- Job: carry the end of a heel spring inside the soft cover of a prosthetic foot, and catch its tip so that the cover stays on.
- Datum: leg axis x = 0, heel toward +x, ground under the ball z = 0.
- Spring: 3.2 mm thick; underside lowest at x = 27, z = 16.5, curving up behind on a 50 mm radius to a 24° slope. Half width 19.6 mm at x = 27, narrowing to a rounded tip at x = 52.6.
- Cover's outer skin, cured round the block later: sole z = 10, back x = 61, leaning forward to x = 59.7 at z = 46, sides y = −36 and +31, widest at z = 27, rounded in plan by 36 mm. Its visible rim is at z = 62 at the lowest.
- The cover goes on toe first, so the spring comes in from behind and above. The cover's heel is then stretched over the spring's tip with a horn, until the tip snaps in.
- Landing: 1,230 N at 15° to the leg, at x = 27, for 2 million steps; 3,098 N once.
- Outdoors, wet, −20 to 50 °C. 1,500 a year.

Three jobs meet here: cushion, side guide and catch. One pressing in the cover's polyurethane rubber does all three and fuses with the skin.

The cushion is solid under the spring, 4.5 mm deep at x = 27, with 2 mm of skin to come below. Its front rises at 35°, so it meets the spring without a step. Cheeks 4 mm thick stand 1.5 mm above the spring's top and stop it sliding sideways, with 0.6 mm of play on each side.

The heel's inner wall stands at x = 50 on the centre line. The spring's tip therefore reaches 2.6 mm into a slot in it, and the rubber above the slot is the catch. A mould slide forms wall and slot together.

The block is at most 50 mm wide and ends at z = 46, below the visible rim. Behind the heel it leaves 3.5 mm for the skin at z = 27 on the centre line, and 2.2 mm at the block's top, where the cover's back leans forward.

CAD program (FreeCAD, mm):

```python
"""Heel block. The heel leaf is the spring that it carries."""

import math
import FreeCAD as App
import Part
from FreeCAD import Vector

TOE_X, HEEL_X, HEEL_HEIGHT = -179, 61, 10
SKIN = [  # x, inner edge, outer edge, sole, seam, crown, y of the crown, fullness, lean of the inner and of the outer wall
    (TOE_X, -31, 45, 1, 8, 20, -18, 2.6, 0, 0),
    (-156, -35, 43, 0.5, 9, 21, -19, 2.6, 0, 0),
    (-136, -37, 41.5, 0, 10.5, 25, -18, 2.5, 0, 0),
    (-117, -39, 42, 0, 12, 32, -15, 2.2, 0, 0),
    (-98, -39.5, 41.5, 1, 14, 43, -10, 2.1, 1, 5),
    (-78, -37, 38.5, 3, 18, 58, -4, 2, 1, 10),
    (-58, -33.5, 36.5, 6, 24, 76.5, 1, 2, -1.5, 8),
    (-39, -32, 35.5, 8.5, 27, 90, 0, 2.7, -3.5, 5),
    (-15, -32.5, 34, HEEL_HEIGHT, 27.5, 98, 0, 3.6, -5, 2.5),
    (10, -34, 32, HEEL_HEIGHT, 27, 98, 0, 3.6, 1.5, 4.5),
    (35, -35, 31, HEEL_HEIGHT, 27, 98, 0, 3.1, 11, 7),
    (HEEL_X, -36, 31, HEEL_HEIGHT, 27, 98, 0, 2.2, 16.5, 10),
]
SOLE_FULLNESS = 3.3
LEAN_HEIGHT = 50  # the walls take their lean over this height above the seam
HEEL_ROUND = 36
HEEL_WALL_X = 50
HEEL_WALL_R = 45
SOLE_T = 3
HEEL_T = 3.8
CUSHION_X, CUSHION_RAMP = 10, 35  # the heel leaf lies on a solid cushion, which rises from the floor at this angle
CHEEK_T, CHEEK_H = 4, 1.5  # the cushion's cheeks hold the leaf sideways, and stand this far over it
COVER = 2
HEEL_COVER = 3
HEEL_BLOCK_Z = 46
HEEL_BLOCK_W = 50
SHELL_PLAY = 0.3  # over the leaf, and round LEAF_PLAN; the leaf's edge has draft and lies another 0.3 to 0.5 inside that plan
TONGUE_SLOPE = 20
TONGUE_T = 11
HOLE_X = -34.5
HOLE_Z = 60
KEEL_Z, KEEL_SLOPE = 57, 22.5
SEAT_R = 50
KEEL_ROOT_T = 5.8
ROOT_TAPER = 2
JOINT_X = -82
LEAF_T, LEAF_HEEL_T = 4.6, 3.2  # of the heel leaf, from the bolts to its arch, and under the heel
ARCH_X, ARCH_R, LEAF_HEEL_R, LEAF_CURL = -42, 45, 50, 24
HEEL_SEAT_X, HEEL_SEAT_Z, LEAF_TIP_X = 27, 16.5, 53
LEAF_FRONT_X = JOINT_X - 9
LEAF_PLAN = [(LEAF_TIP_X, 16, 14), (HEEL_SEAT_X, 20, 60), (ARCH_X, 22, 200), (LEAF_FRONT_X, 22, 5)]


def sin(degrees):
    return math.sin(math.radians(degrees))


def cos(degrees):
    return math.cos(math.radians(degrees))


def tan(degrees):
    return math.tan(math.radians(degrees))


def sloped(x, z, degrees):
    """A plane through (x, 0, z) that rises toward the heel."""
    return App.Placement(Vector(x, 0, z), App.Rotation(Vector(0, 1, 0), -degrees))


# The lines from here to ROOT only lead to JOINT, the face where the heel leaf is bolted at its front end
FLOOR = sloped(HOLE_X, HOLE_Z, TONGUE_SLOPE)
SEAT = FLOOR.multVec(Vector(0, 0, -TONGUE_T))
SEAT_KNEE_X = SEAT.x + (KEEL_Z - SEAT.z) / tan(TONGUE_SLOPE)
SEAT_BEND_X = SEAT_KNEE_X + SEAT_R * tan(TONGUE_SLOPE / 2)
SHANK_SLOPE = KEEL_SLOPE + ROOT_TAPER
SHANK = sloped(SEAT_BEND_X - SEAT_R * tan(SHANK_SLOPE / 2), KEEL_Z, SHANK_SLOPE)
ROOT = SHANK.multVec(Vector(-SEAT_R * tan(SHANK_SLOPE / 2), 0, -KEEL_ROOT_T))
JOINT = sloped(JOINT_X, ROOT.z + (JOINT_X - ROOT.x) * tan(KEEL_SLOPE), KEEL_SLOPE)


def mix(a, b, t):
    return a + (b - a) * t


def ease(t):
    t = min(max(t, 0), 1)
    return t * t * (3 - 2 * t)


def row_at(rows, x):
    """The row at x, on fair curves through the given rows."""
    k = min(max(sum(r[0] <= x for r in rows) - 1, 0), len(rows) - 2)
    before, a, b, after = rows[max(k - 1, 0)], rows[k], rows[k + 1], rows[min(k + 2, len(rows) - 1)]
    step = b[0] - a[0]
    t = (x - a[0]) / step
    return [mix(p, q, t * t * (3 - 2 * t)) + step * t * (1 - t) * ((1 - t) * (q - o) / (b[0] - before[0]) - t * (r - p) / (after[0] - a[0]))
            for o, p, q, r in zip(before[1:], a[1:], b[1:], after[1:])]


def oval(turn, fullness):
    """A point of the unit oval: fullness 2 is a circle, 6 nearly a square."""
    c, s = math.cos(turn), math.sin(turn)
    size = (abs(c) ** fullness + abs(s) ** fullness) ** (1 / fullness)
    return c / size, s / size


def sole_depth(across):
    """How much of its depth the sole has, from the inner edge (-1) to the outer (1)."""
    return max(1 - abs(across) ** SOLE_FULLNESS, 0) ** 0.45


def inside_skin(x, wall, sole_t, roof_t, heel_t=HEEL_T, short=0):
    """The outline at x that lies these thicknesses inside the plain skin, and stops short of its outer edge by so much more."""
    inner, outer, sole, seam, crown, ridge, fullness, lean_in, lean_out = row_at(SKIN, x)
    outer -= short
    narrow = math.sqrt(1 - max((x - HEEL_X + HEEL_ROUND) / (HEEL_ROUND - heel_t), 0) ** 2)
    vault, trough = [], []
    for k in range(17):
        side, rise = oval(math.pi * k / 16, fullness)
        half, lean = (outer - ridge, lean_out) if side > 0 else (ridge - inner, lean_in)
        high = (crown - roof_t - seam) * rise
        vault.append(Vector(x, narrow * (ridge + side * (half - wall - lean * ease(high / LEAN_HEIGHT))), seam + high))
        side = oval(math.pi * k / 16, SOLE_FULLNESS)[0]
        trough.append(Vector(x, narrow * (inner + outer - side * (outer - inner - 2 * wall)) / 2, seam - (seam - sole - sole_t) * sole_depth(side) * narrow))
    edges = []
    for points in (vault, trough):
        curve = Part.BSplineCurve()
        curve.interpolate(Points=points, Parameters=[float(k) for k in range(17)])
        edges.append(curve.toShape())
    return Part.Wire(edges)


def heel_pocket():
    """The room for the heel leaf's tip."""
    pocket = plan(LEAF_PLAN).makeOffset2D(SHELL_PLAY).extrude(Vector(0, 0, KEEL_Z))
    pocket = pocket.cut(Part.makeBox(300, 100, 100, Vector(HEEL_SEAT_X - 10 - 300, -50, -20)))
    pocket = pocket.common(below(leaf_top()).translated(Vector(0, 0, SHELL_PLAY)))
    return pocket.cut(below(leaf_under()).translated(Vector(0, 0, -SHELL_PLAY)))


def heel_lining():
    """The cushion with its cheeks, and the heel's inner wall with the slot that catches the leaf; both run on into the skin."""
    wall = Part.makeBox(HEEL_WALL_R, 100, 250, Vector(HEEL_WALL_X - HEEL_WALL_R / 2, -50, -125))
    # drawn downward, so that the cylinder's seam lies away from the wall
    wall = wall.cut(Part.makeCylinder(HEEL_WALL_R, 300, Vector(HEEL_WALL_X - HEEL_WALL_R, 0, 150), Vector(0, 0, -1)))
    wall = wall.cut(heel_pocket())

    lining = plan(LEAF_PLAN).makeOffset2D(SHELL_PLAY + CHEEK_T).extrude(Vector(0, 0, KEEL_Z))
    lining = lining.common(below(leaf_top()).translated(Vector(0, 0, CHEEK_H)))
    ramp = Part.makeBox(300, 100, 100, Vector(-150, -50, 0))
    lining = lining.cut(ramp.transformed(sloped(CUSHION_X, HEEL_HEIGHT + SOLE_T, CUSHION_RAMP).toMatrix()))
    room = plan(LEAF_PLAN).makeOffset2D(SHELL_PLAY).extrude(Vector(0, 0, KEEL_Z))
    lining = lining.cut(room.cut(below(leaf_under())))
    return lining.fuse(wall).removeSplitter()


def heel_filling():
    """All of the heel that lies inside the skin over the heel block."""
    end_x = HEEL_X - HEEL_COVER - 0.5
    outlines = [inside_skin(mix(CUSHION_X - 5, end_x, sin(84 * k / 16) / sin(84)), COVER, COVER, COVER, HEEL_COVER) for k in range(17)]
    return Part.makeLoft(outlines, True, False, False, 8)


def make_heel_block():
    block = heel_filling()
    block = block.common(Part.makeBox(2 * HEEL_X, HEEL_BLOCK_W, 2 * HEEL_BLOCK_Z, Vector(-HEEL_X, -HEEL_BLOCK_W / 2, -HEEL_BLOCK_Z)))
    return block.common(heel_lining()).removeSplitter()


def meet(a, slope_a, b, slope_b):
    """Where two lines of the side view cross, each given by a point (x, z) and its slope in degrees."""
    x = (b[1] - a[1] + a[0] * tan(slope_a) - b[0] * tan(slope_b)) / (tan(slope_a) - tan(slope_b))
    return x, a[1] + (x - a[0]) * tan(slope_a)


def on(plane, along=0, up=0):
    point = plane.multVec(Vector(along, 0, up))
    return point.x, point.z


def fair(corners):
    """Straights from corner to corner, each (u, v, radius), joined by arcs."""
    points, edges = [Vector(*c[:2]) for c in corners], []
    last = points[0]
    for before, corner, after, (_, _, radius) in zip(points, points[1:], points[2:], corners[1:]):
        way_in, way_out = (corner - before).normalize(), (after - corner).normalize()
        half_turn = way_in.getAngle(way_out) / 2
        reach = radius * math.tan(half_turn)
        start, end = corner - way_in * reach, corner + way_out * reach
        middle = corner + (way_out - way_in).normalize() * (radius / math.cos(half_turn) - radius)
        edges.append(Part.LineSegment(last, start).toShape())
        edges.append(Part.Arc(start, middle, end).toShape())
        last = end
    return [*edges, Part.LineSegment(last, points[-1]).toShape()]


def side_line(corners):
    """A line of the side view from toe to heel, run on past its ends."""
    ends = []
    for a, b in (corners[:2], corners[:-3:-1]):
        a, b = Vector(*a[:2]), Vector(*b[:2])
        end = a + (a - b).normalize() * 30
        ends.append((end.x, end.y, 0))
    return fair([ends[0], *corners[1:-1], ends[1]])


def below(line, half=50):
    """All that lies under a line of the side view."""
    a, b = line[0].Vertexes[0].Point, line[-1].Vertexes[-1].Point
    rest = Part.makePolygon([b, Vector(b.x, -40, 0), Vector(a.x, -40, 0), a])
    face = Part.Face(Part.Wire([*line, *rest.Edges]))
    solid = face.translated(Vector(0, 0, -half)).extrude(Vector(0, 0, 2 * half))
    return solid.rotated(Vector(0, 0, 0), Vector(1, 0, 0), 90)


def plan(corners):
    """A symmetric outline from the corners of one side."""
    start = (corners[0][0], 0, 0)
    return Part.Face(Part.Wire(fair([start, *corners, *((x, -y, r) for x, y, r in corners[::-1]), start])))


def leaf_line(arch_depth, heel_depth):
    """A side line of the heel leaf, this far under its upper face at the arch and at the heel."""
    arch, radius = Vector(*meet(on(JOINT), KEEL_SLOPE, (ARCH_X, 0), 90)), LEAF_HEEL_R - LEAF_HEEL_T + heel_depth
    centre = Vector(HEEL_SEAT_X, HEEL_SEAT_Z + LEAF_HEEL_R)

    def falling(point, r):
        """The slope of the line from a point that touches the heel's curve from below."""
        way = centre - point
        return math.degrees(math.atan2(way.y, way.x) - math.asin(r / way.Length))

    turn = KEEL_SLOPE - falling(arch, LEAF_HEEL_R - LEAF_HEEL_T)
    knee = arch - App.Rotation(Vector(0, 0, 1), KEEL_SLOPE).multVec(Vector(arch_depth * tan(turn / 2), arch_depth))
    tip = (HEEL_SEAT_X + radius * sin(LEAF_CURL), centre.y - radius * cos(LEAF_CURL))
    return side_line([(*on(JOINT, -10, -arch_depth), 0), (knee.x, knee.y, ARCH_R - arch_depth),
                      (*meet((knee.x, knee.y), falling(knee, radius), tip, LEAF_CURL), radius), (*tip, 0)])


def leaf_top():
    return leaf_line(0, 0)


def leaf_under():
    return leaf_line(LEAF_T, LEAF_HEEL_T)


result = make_heel_block()
Part.show(result)
```
